Please design the can that encloses the motor of a cryopump's cold head. Helium returning to the compressor flows through it and cools the motor; with the pump at rest it holds 16 bar.

Take the can's mouth as datum, on the motor's axis. The mouth fits a steel clamp rim with a Ø112 bore, Ø120 outside, and a socket Ø115.1 × 2 mm deep. The motor, Ø86, reaches 55 mm into the can, and its leads need another 30 mm behind it.

Two round bosses sit on the closed end: one for the power connector, 15 mm above the axis, and one for the return coupling, 20 mm below it. Their spigots are Ø21.9, and their flanges, Ø33 and Ø27, need a flat seat. The closed end may stand at most 130 mm from the mouth. The bench is 72 mm below the axis. Yearly number: 300.

Spinning suits this can: 300 a year would not repay press tools, and a spun shell has no seam along its side. It asks for one thickness and a round corner.

The flat end sets the thickness. As a clamped plate at 16 bar it sees 0.75 × 1.6 × 56² / 4² = 235 MPa with 4 mm of S355, which yields at 355 MPa. With 3 mm it would see 418 MPa. The side wall carries only 1.6 × 56 / 4 = 22 MPa.

The bore is Ø112, in line with the rim's. The inside is 88 mm deep, so 33 mm remain behind the motor for its leads.

The corner has an inside radius of 16 mm, which leaves a flat of Ø80. The bosses reach 33.5 mm from the axis, so both lie on it. Each has a Ø22 hole.

The last 2 mm of the mouth are turned to Ø115. This step centres the can in the rim's socket and backs the weld.

The part in CadQuery (millimetres):

```python
"""Motor can. The origin is on the closed end's inner face; the mouth is at z = 88, and +Y is up."""

import cadquery as cq

JOINT = 48
RIM_L = 22
WELD_STEP_D, WELD_STEP = 115, 2  # centres the can in its rim and backs the weld
CAN_D, CAN_T, CAN_END, CAN_CORNER, CAN_HOLE = 120, 4, 160, 16, 22
CAN_BORE = CAN_D - 2 * CAN_T
CAN_DEPTH = CAN_END - CAN_T - JOINT - RIM_L + WELD_STEP
POWER_UP = 15
RETURN_UP = -20


def cup(d, z0, z1, corner):
    return (
        cq.Workplane("XY", origin=(0, 0, z0))
        .circle(d / 2)
        .extrude(z1 - z0)
        .faces("<Z")
        .edges()
        .fillet(corner)
    )


can = cup(CAN_D, -CAN_T, CAN_DEPTH, CAN_CORNER + CAN_T).cut(
    cup(CAN_BORE, 0, CAN_DEPTH, CAN_CORNER)
)

groove = (
    cq.Workplane("XY", origin=(0, 0, CAN_DEPTH - WELD_STEP))
    .circle(WELD_STEP_D)
    .circle(WELD_STEP_D / 2)
    .extrude(WELD_STEP)
)

holes = (
    cq.Workplane("XY", origin=(0, 0, -CAN_T))
    .pushPoints([(0, POWER_UP), (0, RETURN_UP)])
    .circle(CAN_HOLE / 2)
    .extrude(CAN_T)
)

result = can.cut(groove).cut(holes)
```
